A small camera drone stands on two splayed legs. In a hard landing they try to spread, and would bend the frame plate that their sockets hang from. This part holds the sockets together.

- Load: 210 N of pull between the sockets, in a 3 g landing.
- Each socket has two M3 pinch screws, which may also hold this part. Measured from the aircraft's centre line, they sit at 56.4 and 66.4 mm on each side, all on one level line.
- The sockets' seats are flat and lie in one plane. Round each screw they have a pocket for an M3 nut, 5.8 mm across flats and 1.5 mm deep, which stays empty on this side.
- The body of each socket begins 4.8 mm outboard of its outer screw.
- Outdoor use, with rain. Every gram counts.
- 120 a year.

The load is a straight pull between flat seats in one plane, so a flat strip does the job. I rout it from 2 mm phenolic laminate, which is light, doesn't rust and needs no tooling.

The strip is 9 mm wide with round ends centred on the outer screws. The ends reach 4.5 mm past those screws, inside the 4.8 mm available.

Four 3.2 mm holes fit the M3 screws closely, so the strip takes up load before the sockets have moved far. The weakest section is beside a hole: (9 - 3.2) x 2 = 11.6 mm², so 210 N gives 18 MPa. If one screw per side took everything, it would press on its hole with 210 / (3 x 2) = 35 MPa. Phenolic laminate bears both. The second screw on each side shares the load.

The strip bridges the empty nut pockets, which are just wider than the 5.7 mm button heads. A screw tightened to 500 N shears the strip round its head with 500 / (3.14 x 5.7 x 2) = 14 MPa, which the laminate bears too.

The model, in CadQuery:

```python
"""Leg tie."""

import math
import cadquery as cq

M3_CLOSE = 3.2
ARM_Z = 278
PLATE_T, FRAME_GAP = 2, 22
LOW_TOP = ARM_Z - FRAME_GAP / 2
LOW_UNDER = LOW_TOP - PLATE_T
SKID_X = 131
SKID_Z = 12
LEG_SPLAY = 12.5
LEG_TOP = (LOW_UNDER - SKID_Z) / math.cos(math.radians(LEG_SPLAY))
SOCKET_X = SKID_X - LEG_TOP * math.sin(math.radians(LEG_SPLAY))
PINCH_X = (-8.5, -18.5)
LEG_TIE_W = 9

# Takes the legs' spread in a landing, 210 N at 3 g, so that the bottom plate isn't bent by it
plate = (
    cq.Workplane("XY")
    .slot2D(2 * (SOCKET_X + PINCH_X[0]) + LEG_TIE_W, LEG_TIE_W)
    .pushPoints([(side * (SOCKET_X + x), 0) for side in (-1, 1) for x in PINCH_X])
    .circle(M3_CLOSE / 2)
    .extrude(PLATE_T)
)

result = plate
```
